- One of two upright side members of a drone's body, 51.5 mm from the centre line; 400 a year.
- Stations aft of the nose; heights from the chord plane.
- Skins' inner faces: +36/-47 at station 100, +52/-69 at 280, +26/-31 at 800.
- Bulkheads cross at 56, 210, 261, 463, 650 (3 mm) and 754, 808 (6 mm), slotted below -6.
- Level 3 mm plates with 20 mm tabs: top at -31 (stations 122, 182), -52 (300, 365), -13 (534, 615), -3 (380).
- Cross wall, 3 mm, at 496.5; tab from -44 to -28.
- Wing tubes at height 0: 18 mm at 500, 12 mm at 565. Servo lead at 534.
- Parachute lugs: M3 pairs 32 apart, centred at 405/-44.5 and 618/-32.5. Each front lug pulls 170 N, four fifths aft, 28 below its screws.
- Hatch frames hang 6.8 below the top skin, one from 67 to 205 and one from 267 to 442. Hands need the space above +20 from 265 to 440.

Everything in the body meets this member, so it should set positions as well as carry load. Laser-cut 3 mm plywood does both: slots and holes place bulkheads, plates and tubes before bonding.

It runs from station 44 to 824 and fills the height between the skins, except under the hatches. There it stays at least 9 mm below the skin in front, clear of the frame, and drops to +18 beside the battery. Bulkhead slots open upward from -6, so the bulkheads drop in from above. Joints have 0.1 mm of play on each side.

The front lug is the hardest local load. Its aft share, 136 N x 28 mm, makes 119 N on each screw over the 32 mm spacing; with the direct pull that is about 183 N. On a 4.4 mm hole for a blind nut this is 14 MPa of bearing.

Twelve rounded windows take out weight between the joints.

The part in CadQuery (millimetres):

```python
"""Longeron, drawn lying flat: x is the station, y the height, and z = 0 the middle of the plywood."""

import math
import cadquery as cq

TOP, BELLY = 1, -1
FAR = 200  # length of a cut that goes right through
NUT_HOLE = 4.4
SPAN, FIN_T = 2000, 2.5
ROOT, TIP = 170, SPAN / 2 - FIN_T
ROOT_LE, ROOT_TE, TIP_LE, TIP_TE = 270, 672, 727, 929
WEDGE, STRAIGHT, LAND = 0.085, 0.7, 0.3  # 10% aerofoil, straight behind 70% of the chord
CAMBER = 9  # reflexed; it runs out toward the tip, which gives the washout
BODY_WALL = 0.85
BOND = 0.15
ROW = 10
CREST = 0.31
BODY_ROWS = [
    (0, 881, 0, 60, 80), (2, 879, 0, 60, 80), (6, 875, 0, 59, 79), (12, 868, 0, 57, 77), (20, 858, 0, 55, 74),
    (30, 842, 0.05, 50, 68), (43, 820, 0.15, 43, 59), (62, 794, 0.3, 33, 47), (102, 766, 0.5, 23, 33),
    (151, 740, 0.7, 14, 21), (184, 720, 0.85, 8, 12), (209, 704, 0.95, 4, 6), (225, 692, 1, 2, 3), (238, 684, 1, 1, 1),
    (249, 677, 1, 0, 0), (257, 673, 1, 0, 0), (264, 671, 1, 0, 0), (ROOT_LE, ROOT_TE, 1, 0, 0)]
POD_TAPER = {TOP: 0.45, BELLY: 0.55}
FRONT_HATCH, MAIN_HATCH = (112, 74, 198, 14, 39), (150, 274, 435, 14, 45)
FLANGE = 7
BOLT_SPAN = 32
BRIDLE_STATIONS = (405, 618)
LUG_DROP = 28
EYE_OUT = 5.5
PLY = 3
FIREWALL_T = 6
FIT = 0.1
TAB = 20
LONGERON_X, LONGERON_ENDS, LAP_Z = 51.5, (44, 824), -6
BAY = LONGERON_X - PLY / 2
NOSE_S, BAY_S, FRONT_S, MAIN_S, REAR_S, FORMER_S, FIREWALL_S = 56, 210, 261, 463, 650, 754, 808  # stations of the bulkheads
TRAY_Z, FLOOR_Z, DECK_Z, SHELF_Z = -52, -31, -13, -3  # upper faces
TRAY_TABS = (300, 365)
FLOOR_TABS = (122, 182)
DECK_TABS = (534, 615)
SHELF_S = 380
LONGERON_WINDOWS = [  # first station, last station, lower edge, upper edge
    (78, 140, -22, 9), (149, 199, -22, 25), (221, 250, -48, 30), (272, 352, -42, 8), (361, 451, -32, -13),
    (508, 588, -48, -23), (475, 638, 15, 36), (582, 638, -7, 8), (662, 740, 11, 26), (676, 698, -23, -1), (708, 730, -23, -1), (766, 794, -20, 15)]
LEAD_WAY_D = 14
MAIN_JOINER, REAR_JOINER = (500, 16, 13), (565, 10, 8)  # station, outside, bore
SLEEVE_WALL = 1
PLUG_S = 534
PACK_FRONT = 498
WALL_S = PACK_FRONT - PLY / 2
BOLT_PAIR = [(-BOLT_SPAN / 2, 0), (BOLT_SPAN / 2, 0)]


def row(x):
    """Leading edge, trailing edge, share of aerofoil and pod heights at x: a smooth curve along the rows, straight on the panel."""
    x = abs(x)
    if x >= ROOT:
        f = (x - ROOT) / (TIP - ROOT)
        return ROOT_LE + f * (TIP_LE - ROOT_LE), ROOT_TE + f * (TIP_TE - ROOT_TE), 1, 0, 0
    rows = [BODY_ROWS[1], *BODY_ROWS, [2 * b - a for a, b in zip(*BODY_ROWS[-2:])]]
    k, f = int(x // ROW), x % ROW / ROW
    weights = ((1 - f) ** 3, 3 * f ** 3 - 6 * f * f + 4, -3 * f ** 3 + 3 * f * f + 3 * f + 1, f ** 3)
    return [sum(w * v for w, v in zip(weights, column)) / 6 for column in zip(*rows[k:k + 4])]


def ordinate(x, t, side):
    """How far the inside of the skin stands from the chord plane at the share t of the chord."""
    le, te, share, above, below = row(x)
    v = min(t / STRAIGHT, 1)
    camber = CAMBER * min((TIP - abs(x)) / (TIP - ROOT), 1)
    foil = (1 - t) * ((te - le) * WEDGE * math.sqrt(v * (2 - v)) + side * camber * 27 / 4 * v * (1 - v) ** 2)
    u = abs(t - CREST) / (CREST if t < CREST else 1 - CREST)
    pod = math.sqrt(max(1 - u * u, 0)) if t < CREST else (1 - POD_TAPER[side] * u * u) * math.sqrt(max(1 - u ** 20, 0))
    return LAND + share * foil + (above if side == TOP else below) * pod


def height(x, s, side, out=0):
    """The same at station s, for a face that lies `out` outside it."""
    le, te = row(x)[:2]
    inside = ordinate(x, min(max((s - le) / (te - le), 0), 1), side)
    return inside + out * math.hypot(1, *slopes(x, s, side)) if out else inside


def slopes(x, s, side):
    return height(x + 0.5, s, side) - height(x - 0.5, s, side), height(x, s + 0.5, side) - height(x, s - 0.5, side)


def lug_z(s):
    """The height of a bridle lug's screws; its eye stands just clear of the belly."""
    return LUG_DROP - EYE_OUT - round(height(BAY + PLY, s, BELLY, BODY_WALL))


def oblong(u0, u1, v0, v1, radius=0):
    """A rectangular cutter between two pairs of sides."""
    cutter = cq.Workplane("XY").box(abs(u1 - u0), abs(v1 - v0), FAR).translate(((u0 + u1) / 2, (v0 + v1) / 2, 0))
    return cutter.edges("|Z").fillet(radius) if radius else cutter


def circles(d, places):
    return cq.Workplane("XY").pushPoints(places).circle(d / 2).extrude(FAR, both=True)


def fitted(x, start, end, thick, n=32):
    """The outline of an upright plate that fills the skin from start to end, less the bond line."""
    runs = [start + (end - start) * (1 - math.cos(math.pi * k / n)) / 2 for k in range(n + 1)]
    top, belly = [
        [(s, side * min(height(x + w, s, side, -BOND) for w in (-thick / 2, thick / 2))) for s in runs]
        for side in (TOP, BELLY)]
    return (
        cq.Sketch()
        .spline(top)
        .segment(top[-1], belly[-1])
        .spline(belly)
        .segment(belly[0], top[0])
        .assemble()
    )


def sleeve_d(joiner):
    return joiner[1] + 2 * SLEEVE_WALL


WALL_TAB = (DECK_Z - PLY - 28, DECK_Z - PLY - 12)
BULKHEADS = [(s, PLY) for s in (NOSE_S, BAY_S, FRONT_S, MAIN_S, REAR_S)] + [(s, FIREWALL_T) for s in (FORMER_S, FIREWALL_S)]


def mortise(s, top, length=TAB):
    return oblong(s - length / 2 - FIT, s + length / 2 + FIT, top - PLY - FIT, top + FIT)


part = (
    cq.Workplane("XY", origin=(0, 0, -PLY / 2))
    .placeSketch(fitted(LONGERON_X, *LONGERON_ENDS, PLY, 48))
    .extrude(PLY)
)

front, back = FRONT_HATCH[1] - FLANGE - 2, BAY_S  # room for the hatch frames
part = part.cut(
    cq.Workplane("XY")
    .polyline([*[(s, height(LONGERON_X, s, TOP) - 9) for s in (front, back)], (back, FAR), (front, FAR)])
    .close()
    .extrude(FAR, both=True)
)
part = part.cut(oblong(FRONT_S, MAIN_HATCH[2] + FLANGE + 3, 18, FAR, 8))
part = part.cut(oblong(FRONT_S, MAIN_HATCH[1], 18, FAR))

for s, thick in BULKHEADS:
    part = part.cut(oblong(s - thick / 2 - FIT, s + thick / 2 + FIT, LAP_Z, FAR))
for top, tabs in ((TRAY_Z, TRAY_TABS), (FLOOR_Z, FLOOR_TABS), (DECK_Z, DECK_TABS), (SHELF_Z, [SHELF_S])):
    for s in tabs:
        part = part.cut(mortise(s, top))

for joiner in (MAIN_JOINER, REAR_JOINER):
    part = part.cut(circles(sleeve_d(joiner) + 2 * FIT, [(joiner[0], 0)]))
part = part.cut(circles(LEAD_WAY_D, [(PLUG_S, 0)]))
part = part.cut(circles(NUT_HOLE, [(s + ds, lug_z(s)) for s in BRIDLE_STATIONS for ds, _ in BOLT_PAIR]))

part = part.cut(oblong(WALL_S - PLY / 2 - FIT, WALL_S + PLY / 2 + FIT, WALL_TAB[0] - FIT, WALL_TAB[1] + FIT))
for window in LONGERON_WINDOWS:
    part = part.cut(oblong(*window, 5))

result = part
```
